- Closes the right side of a machine's lower cabinet; opened by hand to empty a bin.
- Opening: 620 wide, 588 high, between 40 mm profiles. The door's face lies flush with the frame. Datum: the opening's middle.
- Hinges on the rear post, pin 309 mm from the middle, at heights -239 and +254. Each has two M5 screws, 30 mm apart vertically, 21 mm from the pin.
- Handle: recessed pull near the front edge, 8 mm above the middle; cup 32 x 80 mm, screws M4 at 96 mm.
- Magnetic catches at the front post touch the door's inner face. Their feet stand 15 mm inside the frame's outer face, in the door edge's path.
- Earth strap connection near the hinges.
- Load: its own weight, at any angle up to 180 degrees.
- Quantity: 20 a year.

A flat sheet this large would flap, so the door is a tray: 1.52 mm DC01 with all four edges folded in. The folds are 14 mm deep and stop 1 mm short of the catch feet.

At 616 x 584 mm it has a 2 mm gap all round, which leaves room for hinge play and coating. It weighs about 4.7 kg. Held 309 mm from its middle by hinges 493 mm apart, it pulls the upper one and pushes the lower one with 4.7 x 9.81 x 309 / 493 = 29 N.

Hinge screws go into pressed M5 nuts, since the sheet cannot hold a thread. The handle sits 55 mm from the front edge, where the lever against the catches is long; its cup passes through a 33 x 81 mm cut-out. A 4 mm hole takes a pressed earth stud, 58 mm from the hinge edge, so the strap moves little.

Cut-outs and holes are lasered before bending, and the tray is powder-coated. The earth stud's thread and a 10 mm circle round it on the inner face are masked, since the coat would insulate the strap from the door.

The model, in build123d:

```python
"""Right door. The origin is the opening's middle, on the door's outer face; +x points to the hinges, +y down and +z into the cabinet."""

from build123d import *

UP = (0, 0, 1)
CLEAR = {3: 3.4, 4: 4.5, 5: 5.5, 6: 6.6, 8: 9}
CLINCH_HOLE = {3: 4.2, 4: 5.4, 5: 6.4}
SHEET = 1.52
BEND_R = 1.5
PROFILE = 40
FRAME_LO, FRAME_HI = 102, 770
DEPTH = 700  # of the frame, front to back
INNER_Y = DEPTH / 2 - PROFILE
LOWER_HINGES = (197, 690)
LOWER_HANDLE_Z = 444
HINGE_REACH, HINGE_HOLES = 21, (-15, 15)
DOOR_GAP = 2
LOWER_DOOR_W, LOWER_DOOR_H, LOWER_DOOR_D = 2 * (INNER_Y - DOOR_GAP), FRAME_HI - FRAME_LO - 2 * (PROFILE + DOOR_GAP), 14
LOWER_DOOR_Z = (FRAME_LO + FRAME_HI) / 2
HANDLE_IN, HANDLE_SCREWS, HANDLE_CUP = 55, (-48, 48), (32, 80)
DOOR_STUD = (250, 0)  # earth stud


def boss(spots, way, d, length, mode=Mode.ADD):
    with Locations(*(Plane(spot, z_dir=way) for spot in spots)):
        Cylinder(d / 2, length, align=(Align.CENTER, Align.CENTER, Align.MIN), mode=mode)


def drill(spots, way, d, depth):
    boss(spots, way, d, depth, Mode.SUBTRACT)


def slab(plane, spots, size, r, height, mode=Mode.ADD):
    """Rectangles with round corners, raised from a plane or sunk into it."""
    with BuildSketch(plane) as outline:
        with Locations(*spots):
            RectangleRounded(*size, r)
    extrude(outline.sketch, height, dir=plane.z_dir, mode=mode)


def prism(plane, corners, height, mode=Mode.ADD):
    """A raised outline; a third number at a corner rounds it."""
    with BuildSketch(plane) as outline:
        Polygon(*(c[:2] for c in corners), align=None)
        for u, v, r in (c for c in corners if len(c) == 3):
            fillet(outline.vertices().sort_by_distance((u, v, 0))[0], r)
    extrude(outline.sketch, height, dir=plane.z_dir, mode=mode)


def bent(plane, corners, length, t=SHEET, radii=None):
    """Sheet that lies to the left of a line of corners, with a bend of the given inside radius at each."""
    line = [Vector(*c) for c in corners]
    lefts = [Vector(a.Y - b.Y, b.X - a.X).normalized() for a, b in zip(line, line[1:])]
    near, far = [corners[0]], [tuple(line[0] + lefts[0] * t)[:2]]
    for corner, before, after, r in zip(line[1:], lefts, lefts[1:], radii or [BEND_R] * len(line)):
        outside = before.cross(after).Z > 0
        across = corner + (before + after) * (t / (1 + before.dot(after)))
        near.append((corner.X, corner.Y, r + t * outside))
        far.append((across.X, across.Y, r + t * (not outside)))
    prism(plane, [*near, corners[-1], tuple(line[-1] + lefts[-1] * t)[:2], *far[::-1]], length)


def tray(w, h, depth, t=SHEET):
    """A sheet on z = 0 with four edges folded up."""
    for plane, span, other in ((Plane.XZ, w, h), (Plane.YZ, h, w)):
        flat = other - 2 * (t + BEND_R)
        bent(plane.offset(-flat / 2), [(-span / 2, depth), (-span / 2, 0), (span / 2, 0), (span / 2, depth)], flat, t)


def door(w, h, depth, hinges, handle):
    """A tray with its hinge edge toward +x."""
    tray(w, h, depth)
    drill([((w + DOOR_GAP) / 2 - HINGE_REACH, y + k, 0) for y in hinges for k in HINGE_HOLES], UP, CLINCH_HOLE[5], SHEET)
    drill([(HANDLE_IN - w / 2, handle + y, 0) for y in HANDLE_SCREWS], UP, CLEAR[4], SHEET)
    slab(Plane.XY, [(HANDLE_IN - w / 2, handle)], [v + 1 for v in HANDLE_CUP], 4, SHEET, Mode.SUBTRACT)
    drill([DOOR_STUD], UP, 4, SHEET)


def make_left_door():
    with BuildPart() as leaf:
        door(LOWER_DOOR_W, LOWER_DOOR_H, LOWER_DOOR_D, [z - LOWER_DOOR_Z for z in LOWER_HINGES], LOWER_HANDLE_Z - LOWER_DOOR_Z)
    return leaf.part


result = mirror(make_left_door(), Plane.XZ)
```
